- The base of a feeder trolley is a U of 50 mm square steel tube, open at the back. This part closes it, keeps its sides parallel and serves as a shelf for spare reels.
- Datum: the trolley's centreline and the front end of the base.
- Side tubes: centred 270 mm either side, 545 mm long. Cross tube: between them, over the first 50 mm. All tops are level.
- Uprights, 50 mm square, stand on the side tubes from 25 to 75 mm behind the front.
- A waste bin hangs 95 mm above the tubes.
- Load: 300 N of reels, spread out.
- 400 a year; painted with the base.

With no rear cross tube, a plate welded to all three tubes holds the U square and is the shelf as well. It is 630 mm wide and ends 10 mm short of the tubes' back ends.

The front edge stops 12 mm behind the cross tube's face, which leaves tube for the weld bead. At the sides it overhangs the tubes by 20 mm. The front corners are cut back to clear the uprights by 11 mm, so these can be welded all round.

Between the tubes it spans 490 mm. In 3 mm steel, 300 N spread out gives about 27 MPa and 2 mm of sag. It is laser cut flat from S235 and needs no bends.

The part in CadQuery (millimetres):

```python
"""Trolley floor. x = 0 is the trolley's centreline, the base's front end is at y = -945, and z = 0 is the ground."""

import cadquery as cq


def mirrored(corners):
    """A whole outline from its right half."""
    return [*corners, *[(-x, y) for x, y in reversed(corners)]]


LEG_X = 270
TUBE = 50
CASTOR_H = 85
BASE_Y = (-945, -400)
LEG_Y = -895
BASE_TOP = CASTOR_H + TUBE

floor = (
    cq.Workplane("XY", origin=(0, 0, BASE_TOP))
    .polyline(mirrored([
        (LEG_X - 36, BASE_Y[0] + 12),
        (LEG_X - 36, LEG_Y + 36),
        (LEG_X + 45, LEG_Y + 36),
        (LEG_X + 45, BASE_Y[1] - 10),
    ]))
    .close()
    .extrude(3)
    .edges("|Z")
    .edges("not <Y")
    .fillet(5)
)

result = floor
```
